In each pole of a 600 A air switch, a fixed contact receives two copper blades and joins them to the busbar. Datum: the middle of its mounting, on the rear face.

- It stands on a flat copper plate, over two M10 threads 50.8 mm apart across.
- The busbar, 50.8 x 6.35 mm, lies on its front, with 14.3 mm holes 85 and 129.45 mm above the datum.
- The blades swing in from the front and straddle it. They are 38.1 mm wide, and shut they stand with their centre line 55.2 mm forward, up to height 30.
- Springs draw the blades together onto a spacer 9.13 mm long and 15 mm across, at height 0, which comes in with them.
- When the switch closes on a fault, an arc strikes before the blades touch. It must stay off the faces that carry current.
- A 65 kA peak pushes the blades sideways with 4.2 kN/m x 0.305 m / 2 = 0.64 kN here.
- 900 a year are needed.

A flat pad with a tongue square to it would waste much metal if cut from solid, and 900 a year justify a mould. I cast it in CC754S brass with 2° of draft, then mill the faces that carry current and silver them.

The tongue is 9.53 mm thick, 0.4 mm more than the blades' spacer, so the springs press the blades on the brass and not on the spacer. An 18 mm slot lets the 15 mm spacer in and splits the tongue into two horns.

The upper horn reaches 12 mm further forward than the lower. The blades meet it first, so the arc lands on its tip, ahead of where the shut blades lie. Both tips taper at 9° a side to spread the blades.

Beside a bar hole the pad carries 600 / (36 x 9.53) = 1.7 A/mm². At its root the tongue is 63 mm high, and a fault bends it with 640 x 46 / 954 mm³ = 31 MPa. A 2.3 mm fillet eases that corner.

The part in build123d (millimetres):

```python
"""Jaw terminal. The blades meet its long horn first, and their spacer enters its slot.

The origin is the datum; X points forward, Y up and Z across.
"""

from math import cos, radians, sin, tan
from build123d import *

PLATE = 4.76
THICK = 9.53
CLEAR = {5: 5.5, 6: 6.6, 8: 9, 10: 11}
INCH = 25.4
NEMA_HOLE, NEMA_PITCH, NEMA_END = 9 / 16 * INCH, 1.75 * INCH, 18  # NEMA CC 1 two-hole pad
BUS_W = 2 * INCH
CAP_BOLT = 25.4
ALONG_CAP = [(0, -CAP_BOLT), (0, CAP_BOLT)]
PIVOT = 60
BASE_HALF = 38
BASE_TAPER = (30, 55)
JAW_PAD = 85
JAW_PAD_END, JAW_SEAT = JAW_PAD + NEMA_PITCH + NEMA_END, PIVOT - PLATE
HORN_R, HORN_Y, HORN_LEAD, HORN_TAPER = 10, 19, 2, 9
HORNS = ((JAW_SEAT + 28, HORN_Y), (JAW_SEAT + 16, -HORN_Y))
CAST_DRAFT, ROOT_R = 2, 2.3


def polar(r, angle):
    return r * cos(radians(angle)), r * sin(radians(angle))


def at_x(x):
    return Plane.YZ.offset(x)


def at_y(y):
    return Plane.XZ.offset(-y)


def at_z(z):
    return Plane.XY.offset(z)


def oblong(plane, u0, u1, v0, v1, r=0):
    with BuildSketch(plane) as sketch:
        with Locations(((u0 + u1) / 2, (v0 + v1) / 2)):
            RectangleRounded(u1 - u0, v1 - v0, r) if r else Rectangle(u1 - u0, v1 - v0)
    return sketch.sketch


def outline(plane, points, r=0):
    with BuildSketch(plane) as sketch:
        Polygon(*points, align=None)
        if r:
            fillet(sketch.vertices(), r)
    return sketch.sketch


def discs(plane, d, points=((0, 0),)):
    with BuildSketch(plane) as sketch:
        with Locations(*points):
            Circle(d / 2)
    return sketch.sketch


def cut(sketch, depth=20):
    extrude(sketch, depth, both=True, mode=Mode.SUBTRACT)


def holes(plane, d, points=((0, 0),), depth=20):
    cut(discs(plane, d, points), depth)


def terminal_pad(end, x=0):
    """The foot of a terminal, which narrows to a flat pad that reaches the height end."""
    way, b, w = (1 if end > 0 else -1), BASE_HALF, BUS_W / 2
    half = [(-way * b, way * b), (way * BASE_TAPER[0], way * b), (way * BASE_TAPER[1], way * w), (end, way * w)]
    return outline(at_x(x), half[::-1] + [(y, -z) for y, z in half], 8)


def terminal_body(end, tongue):
    """A cast foot and tongue; the faces that carry current are milled."""
    with BuildPart() as part:
        extrude(terminal_pad(end), THICK, taper=CAST_DRAFT)
        extrude(tongue, THICK / 2, both=True)
        front = part.faces().filter_by(Plane.YZ).sort_by(Axis.X)[1]
        fillet(front.inner_wires()[0].edges(), ROOT_R)
        holes(at_x(0), CLEAR[10], ALONG_CAP)
    return part.part


def finger(x, y, r, base):
    """A finger with a round end about (x, y), which widens by the draft as far as X base."""
    angle = 90 - CAST_DRAFT if base < x else 90 + CAST_DRAFT
    u, v = polar(r, angle)
    foot = v + abs(x + u - base) * tan(radians(CAST_DRAFT))
    with BuildSketch() as sketch:
        with BuildLine():
            Polyline((x + u, y + v), (base, y + foot), (base, y - foot), (x + u, y - v))
            ThreePointArc((x + u, y - v), (x + r if base < x else x - r, y), (x + u, y + v))
        make_face()
    return sketch.sketch


def jaw_tongue():
    with BuildSketch() as sketch:
        for x, y in HORNS:
            add(finger(x, y, HORN_R, THICK / 2))
        add(oblong(at_z(0), THICK / 2, JAW_SEAT, -HORN_Y, HORN_Y))
        add(finger(JAW_SEAT - 4, 0, HORN_Y - HORN_R, 2 * JAW_SEAT), mode=Mode.SUBTRACT)
    return sketch.sketch


def horn_lead_ins():
    """Tapers the tips of the jaw's horns, so that they spread the blades."""
    for x, y in HORNS:
        slope = [(x - HORN_LEAD + run, THICK / 2 - run * tan(radians(HORN_TAPER))) for run in (-25, 25)]
        for side in (-1, 1):
            cut(outline(at_y(y), [(u, side * v) for u, v in (*slope, (slope[1][0], slope[0][1]))]), HORN_Y)


with BuildPart() as part:
    add(terminal_body(JAW_PAD_END, jaw_tongue()))
    horn_lead_ins()
    holes(at_x(0), NEMA_HOLE, [(JAW_PAD, 0), (JAW_PAD + NEMA_PITCH, 0)])

result = part.part
```
